In a small gear drive the output gear's hollow hub turns in the housing's floor, and it needs a lower bearing there. Heights are from the housing's underside.

- Hub: a 31.95 mm journal that runs down through the floor. The gear's flat underside is at 9.5 mm and rests on the bearing; its teeth begin at 43.2 mm across.
- Housing, aluminium: a 35.15 mm bore from 1.2 up to 8.0 mm, then a flat face 40 mm wide.
- Seal: an O-ring, 32 × 1.8, lies in the same bore on the ledge at 1.2 mm. The bearing must keep it in place without crushing it.

The teeth push sideways with 107 N at most. The hub turns at up to about 60 rpm, three turns at a time, up to 20 openings an hour. The drive is greased once, for life, and works at 0 to 70 °C. Plan for 3,000 a year.

Slow, short runs and no regreasing suit oil-soaked sintered bronze. Even if this bush took all 107 N, the pressure would be 107 / (32 × 5.3) = 0.6 MPa. It is turned from bar, which saves a press tool for this size.

The outside is 35.2 mm, 0.05 larger than the housing's bore, so it holds by its press fit. With a wall of only 1.6 mm the bush closes as it goes in. The bore is therefore turned to 32.05, to end near 32.0 and leave about 0.05 mm of play on the journal.

A flange 1.5 mm thick fills the height between the housing's face and the gear, and carries the gear. At 39 mm across it stays inside the roots of the teeth.

The bush is 5.8 mm long, so its lower end stands at 3.7 mm. That leaves the O-ring 2.5 mm of height for its 1.8 mm cord: it is kept in, with room to spread when squeezed.

The model, in build123d:

```python
"""Output bush. Its flange stands on z = 0, which is the housing's face, 8.0 mm above the housing's underside."""

from build123d import *

GEAR_Z = 9.5
JOURNAL_D = 32
BUSH_D = 35.15
BUSH_FLANGE = 39
BUSH_T = 1.5
BUSH_Z = 3.7
BUSH_TIGHT = 0.05
BUSH_BORE = JOURNAL_D + BUSH_TIGHT  # closes as the bush is pressed in


def revolved(*outline):
    """A round body from its outline of (diameter, z)."""
    with BuildPart() as body:
        with BuildSketch(Plane.XZ):
            Polygon(*[(d / 2, z) for d, z in outline], align=None)
        revolve(axis=Axis.Z)
    return body.part


bore = BUSH_BORE
d = BUSH_D + BUSH_TIGHT
flange = BUSH_FLANGE
thick = BUSH_T
length = GEAR_Z - BUSH_Z

foot = thick - length

result = revolved((bore, foot), (d - 0.6, foot), (d, foot + 0.5), (d, 0), (flange, 0), (flange, thick), (bore + 1, thick), (bore, thick - 0.5))
```
